- Front side of a sealed, oil-filled transformer tank. It holds and cools the oil.
- Datum: x 0 at mid-length, z 0 at the upper edge of the tank's pan, y 0 on the pan's inner face, outward positive.
- Below is the pan, 5 mm thick. Above, from z 650, is a band 8 mm thick whose inner face is also at y 0.
- Corner angles meet its side edges at x ±406, from z -15 to 665.
- A nameplate carrier, 150 x 116 mm, sits on its outermost surface at x 0, z 556.
- Surface to still air: at least 3 m².
- 8 mm rods tie its outer edges, top and bottom.
- Pressure: 31 kPa below the air's when cold, 32.5 kPa above it at the lowest point when the relief valve lifts.
- Outdoors, -25 to +40 °C; oil up to 100 °C.
- Room outward: 240 mm.
- 500 a year.

The wall must give 3 m² of cooling surface and survive the pressure, so one corrugated sheet does both jobs. It is S235, folded from coil, with the fin ends welded shut.

- **Surface.** Seventeen fins, 120 mm deep and 650 high, give 17 x 2 x 0.12 x 0.65 = 2.65 m². Tips and the strips between add 0.53 m².
- **Depth against sheet.** A fin side is a strip held at both folds. In 1.0 mm sheet it sees 0.0325 x 120² / 2 = 234 MPa, level with the yield of 235. Deeper fins would need thicker sheet, and a pressure-cycle test must prove these.
- **Spacing.** Fins 9 mm thick at 45 mm pitch leave 36 mm for air. 
- **Ends.** Each end is pinched to 6.2 mm, so the weld bridges a narrower gap. Its 1.2 mm ridge runs out toward the band and the rods.
- **Edges.** The sheet laps 15 mm behind pan and band for the seams.

The part in CadQuery (millimetres):

```python
"""Long fin wall."""

import cadquery as cq

SIDES = (-1, 1)
TANK_L = 878
PLATE = 5
BAND_T = 8
THIN_SHEET = 1
FIN_H, FIN_PITCH, FIN_GAP, FIN_TIP_R, PINCH_H, PINCH_FLAT, PINCH = 650, 45, 7, 3, 22, 3, 1.4
FIN_SEAM_H, FIN_SEAM_RUN_OUT = 1.2, 8
FINS, DEPTH = 17, 120
CORNER_LEG = 28
WALL_LAP = 15  # inside pan and band
FIN_ROD_D, FIN_ROD_OVER, FIN_ROD_IN, FIN_ROD_GAP = 8, 10, 3, 0.1
WALL_X = TANK_L / 2 - PLATE


def pinch():
    """The dent that a jaw leaves over z = 0, in one side of a fin's end; it runs out before the folds."""

    def ramps(plane, half):
        flat = half - PINCH_H
        return (
            cq.Workplane(plane)
            .polyline([(-half, -PINCH), (half, -PINCH), (half, 0), (flat, PINCH), (-flat, PINCH), (-half, 0)])
            .close()
            .extrude(DEPTH, both=True)
        )

    return ramps("XZ", PINCH_H + PINCH_FLAT).intersect(ramps("YZ", DEPTH / 2 - 2 * FIN_TIP_R))


def fin(skin=0):
    """One fin along y, its ends pinched toward a welded ridge; less a skin, the oil in it."""
    # The ends are not pinched right shut
    half, end, ridge = FIN_GAP / 2 + THIN_SHEET, FIN_H / 2, FIN_H / 2 + FIN_SEAM_H
    top = [(-half, end), (BAND_T, end), (BAND_T + FIN_SEAM_RUN_OUT, ridge), (DEPTH - FIN_SEAM_RUN_OUT, ridge), (DEPTH, end)]
    section = (
        cq.Workplane("XZ")
        .polyline([(0, -ridge), (half, -end), (half, end), (0, ridge), (-half, end), (-half, -end)])
        .close()
    )
    elevation = cq.Workplane("YZ").polyline(top + [(y, -z) for y, z in reversed(top)]).close()
    part = (
        cq.Workplane(origin=(0, DEPTH / 2 - skin, 0))
        .box(2 * (half - skin), DEPTH, 2 * ridge)
        .edges("|Z and >Y")
        .fillet(FIN_TIP_R - skin)
    )
    for view in (section, elevation):
        if skin:
            view = view.offset2D(-skin, "intersection")
        part = part.intersect(view.extrude(2 * DEPTH, both=True))
    dent = pinch().val()
    for way in SIDES:
        for side in SIDES:
            flank = cq.Plane(
                origin=(way * (half - skin), DEPTH / 2, side * FIN_H / 2),
                xDir=(0, 0, 1),
                normal=(-way, 0, 0),
            )
            part = part.cut(cq.Workplane(obj=dent.moved(cq.Location(flank))))
    return part


def fin_rods():
    """Across the lower and the upper ends of the fins, where the ridges run out at the tips; each weld is as long as the fin is thick."""
    reach = (FIN_H + FIN_ROD_D) / 2 + FIN_ROD_GAP
    return (
        cq.Workplane("YZ")
        .pushPoints([(DEPTH - FIN_ROD_IN, FIN_H / 2 + side * reach) for side in SIDES])
        .circle(FIN_ROD_D / 2)
        .extrude((FINS - 1) * FIN_PITCH / 2 + FIN_ROD_OVER, both=True)
    )


def fin_row(skin=0):
    """All the fins of the wall, or the oil in them."""
    shape = fin(skin).val()
    return (
        cq.Workplane(origin=(0, 0, FIN_H / 2))
        .rarray(FIN_PITCH, 1, FINS, 1)
        .eachpoint(lambda loc: shape.moved(loc), True)
    )


half_length = WALL_X

result = (
    cq.Workplane(origin=(0, -THIN_SHEET, FIN_H / 2))
    .box(2 * (half_length - CORNER_LEG), THIN_SHEET, FIN_H + 2 * WALL_LAP, centered=(True, False, True))
    .union(fin_row())
    .cut(fin_row(THIN_SHEET))
    .cut(fin_rods())
)
```
